Three tubes meet at each side of a spraying drone, and this part joins them. Datum: the axis of the gear's rail, an 18 mm tube running fore and aft; x points outward.

A fixed cross tube, 16 mm, comes from inboard at the same height and ends at x = -12.5. It is fitted from below and has upright 4.3 mm holes at x = -21 and -38. The spray boom, also 16 mm, plugs in from outside by hand, drooping 1.4°. A 5 mm detent pin with a 30 mm grip crosses it level, 21 mm out. An M4 lever with a 20 mm stud should clamp it without play. An upright M3 bolt fixes the rail.

Allow 20 N at the boom's tip, 1,103 mm out. Folded arms hang beyond x = 140. Chemicals and rinse water wet everything. 400 are needed a year.

Bores in three directions, one of them tilted, would need many millings or a costly mould. At 400 a year I print it in PA12.

The tip load makes 22 N m. It crosses the hub, 27 mm in diameter and 28 mm long, in the strips above and below the rail's bore: about 970 N on 103 mm² each, or 9.5 MPa. The saddle is weaker. Beside the cross tube's end its open section carries up to the same 22 N m. With a plain round outside, 26 mm in diameter, it would have 7,100 mm⁴ and reach 26 MPa in its roof and 41 MPa along the lower edges of its sides, and printed PA12 breaks at about 48 MPa. That margin is too small, so the saddle's sides run straight down, 26 mm apart outside, to 13 mm below the axis, from the hub to x = -44. The section then has 14,900 mm⁴, and the stresses are about 16 and 20 MPa. The layers' strength should still be tested.

The boom's bore is 16.2 mm and runs from x = 12 to 54, which gives 42 mm of grip in a 25 mm body. Printed PA12 strays by up to about 0.3 mm, so the bore can come out at 15.9 mm and refuse the boom. I therefore have it reamed to 16.2 mm after printing, and the pin's hole to 5.2 mm. From x = 30 outward a 1.5 mm slit opens the top, and an ear over it takes the lever, with a hexagonal pocket that keeps the nut from turning. A boss across the body guides the detent pin; its faces are 29.5 mm apart, to suit the pin's grip.

Inboard, a saddle open below receives the cross tube. It has flat seats and 4.5 mm holes for two M4 bolts, which also draw up a separate cap.

The model, in build123d:

```python
"""Boom socket. The rail passes through along y; the cross tube lies in the saddle toward -x, and the boom plugs in from +x."""

from build123d import *

UP = (Align.CENTER, Align.CENTER, Align.MIN)
CUT = Mode.SUBTRACT
LEG_D = 18
BOOM_D = 16
BOOM_DROOP = 1.4
SOCKET_BODY_D, SOCKET_IN, SOCKET_OUT, SOCKET_HUB, SOCKET_FLOOR = 25, 44, 54, (27, 28), 12
SADDLE_D = 26
SADDLE_BOLTS = (-21, -38)
SADDLE_SEAT = 11.5
PRINT_PLAY = 0.1
BOOM_PIN_X = 21
BOOM_PIN_HOLE = 5.2
BOOM_PIN_BOSS = (9, -14, 15.5)
SLIT_FROM = 30
LEVER_AT, SOCKET_EAR = (44, 14.5), (16, 15, 20)  # ear: length, width, height
NUT_TRAP = (7.3, 2.5)


def circles(shape, radius):
    return shape.edges().filter_by(GeomType.CIRCLE).filter_by(lambda e: abs(e.radius - radius) < 1e-3)


BOOM_AXIS = Rot(0, BOOM_DROOP, 0)

with BuildPart() as socket:
    Cylinder(SOCKET_HUB[0] / 2, SOCKET_HUB[1], rotation=(90, 0, 0))
    with BuildSketch(Plane.YZ):  # the saddle's outside; straight sides strengthen its open section
        Circle(SADDLE_D / 2)
        Rectangle(SADDLE_D, SADDLE_D / 2, align=(Align.CENTER, Align.MAX))
    extrude(amount=-SOCKET_IN)
    with Locations(BOOM_AXIS * Plane.YZ.location):
        Cylinder(SOCKET_BODY_D / 2, SOCKET_OUT, align=UP)
    with Locations(BOOM_AXIS * Pos(LEVER_AT[0], 0, 0)):
        Box(*SOCKET_EAR, align=UP)
    fillet(socket.edges().filter_by(Axis.Y).group_by(Axis.Z)[-1], 4)
    with Locations(BOOM_AXIS * Pos(BOOM_PIN_X, BOOM_PIN_BOSS[1], 0) * Rot(-90, 0, 0)):
        Cylinder(BOOM_PIN_BOSS[0] / 2, BOOM_PIN_BOSS[2] - BOOM_PIN_BOSS[1], align=UP)
        Hole(BOOM_PIN_HOLE / 2)
    with Locations(BOOM_AXIS * Plane.YZ.offset(SOCKET_FLOOR).location):
        Cylinder(BOOM_D / 2 + PRINT_PLAY, SOCKET_OUT, align=UP, mode=CUT)  # reamed after printing, as is the pin's hole
    chamfer(circles(socket, BOOM_D / 2 + PRINT_PLAY).sort_by(Axis.X)[-1], 0.8)
    with Locations(BOOM_AXIS * Pos(SLIT_FROM, 0, 0)):
        Box(SOCKET_OUT, 1.5, 2 * SOCKET_BODY_D, align=(Align.MIN, Align.CENTER, Align.MIN), mode=CUT)
    with Locations(BOOM_AXIS * Pos(LEVER_AT[0], 0, LEVER_AT[1]) * Rot(90, 0, 0)):
        Hole(2.25)
    with BuildSketch(Plane(BOOM_AXIS * Pos(LEVER_AT[0], SOCKET_EAR[1] / 2, LEVER_AT[1]) * Rot(90, 0, 0))):
        RegularPolygon(NUT_TRAP[0] / 2, 6, major_radius=False)
    extrude(amount=NUT_TRAP[1], mode=CUT)
    with BuildSketch(Plane.YZ.offset(-SOCKET_FLOOR)):  # saddle, open below for its cap, and the seat of its bolts
        with Locations((0, -BOOM_D / 2 - PRINT_PLAY)):
            SlotCenterToCenter(BOOM_D, BOOM_D + 2 * PRINT_PLAY, rotation=90)
        with Locations((0, SADDLE_SEAT)):
            Rectangle(SADDLE_D, SADDLE_D, align=(Align.CENTER, Align.MIN))
    extrude(amount=-SOCKET_IN, mode=CUT)
    Cylinder(LEG_D / 2 + 0.15, 2 * SOCKET_HUB[1], rotation=(90, 0, 0), mode=CUT)
    with Locations(*[(x, 0) for x in SADDLE_BOLTS]):
        Hole(2.25)
    Hole(1.7)
    with Locations(Rot(0, 0, 0), Rot(180, 0, 0)):  # flat seats for the rail's bolt
        with Locations((0, 0, SOCKET_HUB[0] / 2 - 0.8)):
            Cylinder(4, 2, align=UP, mode=CUT)

result = socket.part
```
